The stem joins an air piston to a valve disc and slides 38 mm upward. It works in air. Heights are from its lower end, with the valve shut.

- Disc: socket 21.2 mm wide, 2 mm deep; permanent joint at its mouth.
- Stop sleeve: 21 mm bore from 7.5 to 46.5 mm, slid on from above and gripped near the bottom.
- Two lined bushes, 20 mm bore, at 84.5 to 99.5 and 131.5 to 146.5 mm.
- An O-ring, 20 x 2.5, rubs at 161 to 164 mm and is passed over the top end.
- Piston: 12.1 mm bore, seated at 169 mm, 6.5 mm thick there, under a 2.5 mm washer and an M12 nut 10.8 mm high. An O-ring, 12 x 1.5, in a groove of its bore seals on the stem at 171.5 to 173.6 mm.
- An indicator pin, 8.4 mm across, stands on the top at 190 mm with an M5 stud reaching 13 mm down.
- The stem must be held from above while the nut is turned.
- A closing spring pushes the disc down with 1.6 kN when shut. To change the bellows around the spring, the pin is taken out and an M5 jacking rod screwed in; it must hold the spring before the nut comes off, and lets it down.
- Pull 5.8 kN; one million cycles; 80 °C. 1,500 a year.

Since the stem stays in air, 304 is enough: it welds to the disc and doesn't rust under the seal. It is turned from bar, and the running surface is ground to 19.96 mm for the bushes.

The lowest 30 mm is thicker, 21.07 mm, so the sleeve slides freely over the shaft and grips only at the foot, with 0.07 mm of interference. Tapers 1.5 mm long lead on the sleeve at the foot and the O-ring at the top.

At 169 mm the shaft steps down to 12 mm, and the piston sits on that shoulder. The step stays plain and smooth up to 175.5 mm, because the piston's O-ring would leak on a thread; the M12 thread runs from there to the top. The tip has a 6 mm hexagon socket, 6 mm deep, for the holding key. Below it an M5 thread takes the pin, or the jacking rod. The spring's 1.6 kN on the rod's 14.2 mm² is 113 MPa, which a rod of class 8.8 bears easily, and over 8 mm of thread holds it.

The rod fills the socket and keeps the key out. So the nut is first slackened with the key, by one turn only, and still holds the spring. Then the rod is screwed home and takes the spring; the rod is held while the nut comes off.

That M5 hole makes the thread the weakest section: about 57 mm² is left, and 5.8 kN gives 103 MPa. The nut's preload pulls on the same section, so its torque has to be limited.

The model, in build123d:

```python
"""Stem. Its foot stands in the disc and carries the stop sleeve. A key in the tip holds it against the piston nut.
The indicator pin's thread also takes a jacking rod, on which the spring is let down to change the bellows."""

from math import radians, tan
from build123d import *

OVERTRAVEL = 1.5  # how far past shut the piston can sink before it lands, when the disc has no seat under it
EDGE = 0.5  # chamfer on machined edges
PRESS = 0.07  # interference of the press fits
TAP_DRILL = {3: 2.5, 5: 4.2, 6: 5, 8: 6.8}
KEY_PLAY = 0.1  # across the flats of a hexagon socket
FLOOR_Z = 44
SEAT_H = 10
SOCKET_DEPTH = 2
TOP_Z = 201
TOP_T = 11
SEAT_Z = FLOOR_Z + SEAT_H
DISC_RIM_T = 6
LIP_T = 1
LIP_GAP = 1.5
DISC_T = DISC_RIM_T + LIP_GAP + LIP_T
SPRING_BOSS_H = 5
DISC_H = DISC_T + SPRING_BOSS_H
BONNET_Z = TOP_Z + TOP_T
BONNET_T = 15
SPIGOT_H = 6
LEAD_IN, LEAD_IN_L = 0.6, 1.5  # where a seal passes
BARREL_Z = BONNET_Z + BONNET_T
PISTON_Z = 235.5
PISTON_HUB_H = PISTON_Z - OVERTRAVEL - BARREL_Z - SPIGOT_H
STEM_D, STEM_PLAY, STEM_THREAD = 20, 0.04, 12
FOOT_D, FOOT_L, STEM_TIP = 21, 30, 21
STEM_KEY, STEM_KEY_DEPTH = 6, 6  # hexagon socket in the tip
STEM_Z = SEAT_Z + DISC_H - SOCKET_DEPTH
STEM_L = PISTON_Z - PISTON_HUB_H - STEM_Z
PIN_THREAD = 5
PIN_TAP = 15
PIN_DRILL = 18


def half_section(*corners):
    """Sketch to revolve about Z, from corners (diameter, z) or (diameter, z, chamfer)."""
    with BuildSketch() as section:
        Polygon(*[(d / 2, z) for d, z, *_ in corners], align=None)
        for d, z, size in (corner for corner in corners if len(corner) == 3):
            chamfer(section.vertices().sort_by_distance((d / 2, z, 0))[0], size)
    return Plane.XZ * section.face()


def tapped_hole(size, thread, drilled):
    """A blind tapped hole down from z = 0, ending in the drill's point."""
    core = TAP_DRILL[size]
    with BuildPart() as hole:
        revolve(half_section((0, 0), (size, 0), (size, -thread), (core, -thread), (core, -drilled), (0, -drilled - core / 2 / tan(radians(70)))))
    return hole.part


def hexagon_socket(key, depth):
    """A socket for a hexagon key, down from z = 0, over the point of its pilot drill."""
    with BuildPart() as socket:
        with BuildSketch():
            RegularPolygon((key + KEY_PLAY) / 2, 6, major_radius=False)
        extrude(amount=-depth)
        revolve(half_section((0, 0), (key, 0), (key, -depth - EDGE), (0, -depth - EDGE - key / 2 / tan(radians(70)))))
    return socket.part


foot, shaft, top = FOOT_D + PRESS, STEM_D - STEM_PLAY, STEM_L + STEM_TIP
with BuildPart() as stem:
    revolve(half_section((0, 0), (foot, 0, EDGE), (foot, FOOT_L - LEAD_IN_L), (shaft, FOOT_L), (shaft, STEM_L - LEAD_IN_L),
                         (shaft - 2 * LEAD_IN, STEM_L), (STEM_THREAD, STEM_L), (STEM_THREAD, top, 1), (0, top)))
    with Locations((0, 0, top)):
        add(tapped_hole(PIN_THREAD, PIN_TAP, PIN_DRILL), mode=Mode.SUBTRACT)
        add(hexagon_socket(STEM_KEY, STEM_KEY_DEPTH), mode=Mode.SUBTRACT)

result = stem.part
```
